Design the sleeve that closes the front of an air cylinder's bore and guides its 12 mm rod. It slides into a 26 H7 seat, with its front face on a circlip and 43 mm of seat behind that face, and holds a 12 x 16 x 3.6 lip seal, a 23 x 1.5 O-ring against the seat and a ball bushing of 21 x 30 mm; a 20.8 mm plastic spigot, 2.5 long, must be centred behind the bushing and bear on it. Total play from rod to seat should stay under 0.061 mm, of which the bushing's own running play takes about 0.010. At the end of each outward stroke 344 N arrives through the bushing's shell, proof pressure pushes outward with 440 N, dirt comes from the front, and 10,000 are made a year.

Play decides this part, so the outside and the bushing's seat are turned in one chucking and run true to each other. The material is 6061-T6, anodised with both fits masked.

I hold the outside to 25.980 to 25.995 mm and the bushing's seat to 21.000 to 21.015. Average play is then 0.023 mm at the outside and about 0.014 at the bushing. With the bushing's own 0.010 that makes 0.047 mm. The loosest parts can pass 0.061, so the assembly has to be gauged.

The lip seal sits in front, in a groove of 16 x 4.3 mm, and keeps dirt from the balls. The bushing starts 7 mm in. Its shell pushes on metal outside the seal groove, not on the thin web behind it. The seat runs 2 mm past the bushing to centre the spigot, which gives 39 mm overall. The O-ring groove, 23.6 mm at its floor, squeezes the cord by 20%.

The model, in build123d:

```python
"""Rod cover. A sleeve with the rod seal in front and the ball bushing behind it."""

from build123d import *

ROD = 12
EDGE = 0.3  # broken edges
SEAT = 26  # the H7 seat that the sleeve slides into
ORING_GROOVE = 23.6
ORING_GROOVE_W = 2
BUSH_D, BUSH_L = 21, 30  # LM12, a push fit in its seat
ROD_SEAL_D = 16
COVER_D, COVER_HOLE = SEAT - 0.01, ROD + 0.4
COVER_ORING_AT, GLAND_AT, GLAND_W, BUSH_AT = 2.5, 1.5, 4.3, 7  # from its front face
SKIRT_L = 2  # behind the bushing
COVER_L = BUSH_AT + BUSH_L + SKIRT_L
UP = (Align.CENTER, Align.CENTER, Align.MIN)


def half_section(points):
    """Half the section of a round piece, from its (diameter, z) corners."""
    with BuildSketch(Plane.XZ) as section:
        with BuildLine():
            Polyline([(d / 2, z) for d, z in points], close=True)
        make_face()
    return section.sketch


def band(inner, outer, start, width):
    """Half the section of a plain ring or groove."""
    return half_section([(inner, start), (outer, start), (outer, start + width), (inner, start + width)])


with BuildPart() as cover:
    Cylinder(COVER_D / 2, COVER_L, align=UP)
    with Locations((0, 0, COVER_L)):
        CounterBoreHole(COVER_HOLE / 2, BUSH_D / 2, COVER_L - BUSH_AT)
    rims = cover.edges().filter_by(GeomType.CIRCLE).group_by(Axis.Z)
    chamfer(rims[0] + rims[-1], EDGE)
    revolve(band(ROD, ROD_SEAL_D, GLAND_AT, GLAND_W), Axis.Z, mode=Mode.SUBTRACT)
    revolve(band(ORING_GROOVE, SEAT, COVER_ORING_AT, ORING_GROOVE_W), Axis.Z, mode=Mode.SUBTRACT)

result = cover.part
```
